This shaft joins a gearmotor to a driven wheel of an indoor robot. Positions run outward from the housing's inner face.

- Motor shaft: 12 mm, its tip at 19, with a 4 mm wide key from 3 to 17 that stands 1.5 mm proud. Round it the motor's spigot, which doesn't turn, fills the housing's chamber up to 1.5.
- Housing: a 30 mm chamber up to 24, then two 6003 bearings (17 mm bore, inner ring 22.8 mm across) at 24 to 34 and 46 to 56, with a sleeve between them.
- Wheel: 17 mm bore with a 5 mm keyway, from 64 to 108, and a sleeve between it and the outer bearing. It must be clamped endwise and come off from outside.
- Torque 12 N m at peak, both ways; 174 N up at the wheel's middle.
- Two a year.

The wheel and bearings ask for 17 mm, and that is ample: 174 N acts 35 mm outside the outer bearing, which gives 6.1 N m and about 13 MPa. The motor end decides the material. At peak torque its key carries 12 N m / 6 mm = 2,000 N on 1.5 x 14 mm, or 95 MPa, reversing each time the robot does. So the axle is C45, turned.

Its head is 22 mm across, which fits the chamber and gives the inner bearing ring a shoulder at 24. Over the 4 mm keyway 3.2 mm of wall remains. That keyway is broached in a blind bore, so it ends in a 5.5 mm cross hole where the chip can break off.

A 5 x 25 mm keyway, 3 mm deep, drives the wheel. The shaft ends at 107.5, half a millimetre inside the wheel's face, so a washer and a screw in the M6 end thread clamp wheel, sleeves and bearing rings against the shoulder.

The part in build123d (millimetres):

```python
"""Axle. Its head takes the gearmotor's keyed shaft, and a second key drives the wheel"""

import math
from build123d import *

UP = (0, 0, 1)
DOWN = (0, 0, -1)
RIGHT = (-1, 0, 0)
PITCH = {2: 0.4, 2.5: 0.45, 3: 0.5, 4: 0.7, 5: 0.8, 6: 1, 8: 1.25}  # ISO metric coarse


def pm(size, about=0):
    """The two places that lie size to each side of about."""
    return about - size, about + size


WHEEL_W = 44
WHEEL_X = 168
AXLE_D = 17
AXLE_HEAD = (22, 22)
AXLE_THREAD = 12
HOUSING_X = 104
HOUSING_CHAMBER = (30, 24)
KEY_W, KEY_L, KEY_SEAT = 5, 25, 3  # DIN 6885 A 5 x 5 x 25
KEY_AT = WHEEL_X + WHEEL_W / 2 - HOUSING_X
MOTOR_SHAFT_D, MOTOR_SHAFT_L, MOTOR_KEY, MOTOR_KEY_TOP, CHIP_HOLE = 12, 19, (4, 14), 7.8, (5.5, 19)  # DIN 6885 B 4 x 4 x 14, in a keyway that ends in a hole


def span(x, y, z, mode=Mode.ADD):
    """A box between two limits on each axis."""
    with Locations((sum(x) / 2, sum(y) / 2, sum(z) / 2)):
        Box(abs(x[1] - x[0]), abs(y[1] - y[0]), abs(z[1] - z[0]), mode=mode)


def rods(d, length, way, points, mode=Mode.ADD):
    """Cylinders that start at the points and run along way."""
    with Locations(*[Plane(p, z_dir=way).location for p in points]):
        Cylinder(d / 2, length, align=(Align.CENTER, Align.CENTER, Align.MIN), mode=mode)


def holes(d, depth, way, points):
    rods(d, depth, way, points, Mode.SUBTRACT)


def tapped(d, depth, way, points):
    """Blind threads, with the tap drill's hole three pitches deeper."""
    holes(d, depth, way, points)
    holes(round(d - PITCH[d], 1), depth + 3 * PITCH[d], way, points)


def profile(points, radius=0):
    """A polygon's face; a corner is rounded by its third number, or else by radius."""
    corners = [Vector(p[0], p[1]) for p in points]
    ends, edges = [], []
    for k, (p, here) in enumerate(zip(points, corners)):
        r = p[2] if len(p) > 2 else radius
        a, b = (corners[k - 1] - here).normalized(), (corners[(k + 1) % len(corners)] - here).normalized()
        half = math.radians(a.get_angle(b)) / 2
        ends.append((here + a * r / math.tan(half), here + (a + b).normalized() * (r / math.sin(half) - r), here + b * r / math.tan(half)))
    for k, (start, middle, end) in enumerate(ends):
        if (ends[k - 1][2] - start).length > 1e-6:
            edges.append(Edge.make_line(ends[k - 1][2], start))
        if (end - start).length > 1e-6:
            edges.append(Edge.make_three_point_arc(start, middle, end))
    face = Face(Wire(edges))
    return face if face.normal_at().Z > 0 else -face


def oblong(x, y, radius=0):
    return profile([(x[0], y[0]), (x[1], y[0]), (x[1], y[1]), (x[0], y[1])], radius)


def slab(face, plane, limits, mode=Mode.ADD):
    """Extrudes a face that is drawn in "XY", "YZ" or "XZ" between two limits on the third axis."""
    low, high = sorted(limits)
    at = {"XY": Plane.XY.offset(low), "YZ": Plane.YZ.offset(low), "XZ": Plane.XZ.offset(-high)}[plane]
    extrude(at * face, amount=high - low, dir=at.z_dir, mode=mode)


def turned(points):
    """Revolves a half section of (radius, z) about z."""
    revolve(Plane.XZ * profile(points), Axis.Z)


AXLE_START, AXLE_END = HOUSING_CHAMBER[1] - AXLE_HEAD[1], WHEEL_X + WHEEL_W - HOUSING_X - 0.5
AXLE_SECTION = [(0, AXLE_START), (AXLE_HEAD[0] / 2 - 0.5, AXLE_START), (AXLE_HEAD[0] / 2, AXLE_START + 0.5), (AXLE_HEAD[0] / 2, HOUSING_CHAMBER[1]), (AXLE_D / 2, HOUSING_CHAMBER[1]),
                (AXLE_D / 2, AXLE_END - 1), (AXLE_D / 2 - 1, AXLE_END), (0, AXLE_END)]

with BuildPart() as axle:
    turned(AXLE_SECTION)
    holes(MOTOR_SHAFT_D, MOTOR_SHAFT_L, UP, [(0, 0, AXLE_START)])
    holes(MOTOR_SHAFT_D - 0.2, MOTOR_SHAFT_L + 1, UP, [(0, 0, AXLE_START)])
    holes(CHIP_HOLE[0], AXLE_HEAD[0] / 2, RIGHT, [(AXLE_HEAD[0] / 2, 0, CHIP_HOLE[1])])
    span((0, MOTOR_KEY_TOP), pm(MOTOR_KEY[0] / 2), (AXLE_START, CHIP_HOLE[1]), Mode.SUBTRACT)
    tapped(6, AXLE_THREAD, DOWN, [(0, 0, AXLE_END)])
    slab(oblong(pm(KEY_W / 2), pm(KEY_L / 2, KEY_AT), KEY_W / 2), "XZ", (AXLE_D / 2 - KEY_SEAT, AXLE_D), Mode.SUBTRACT)

result = axle.part
```
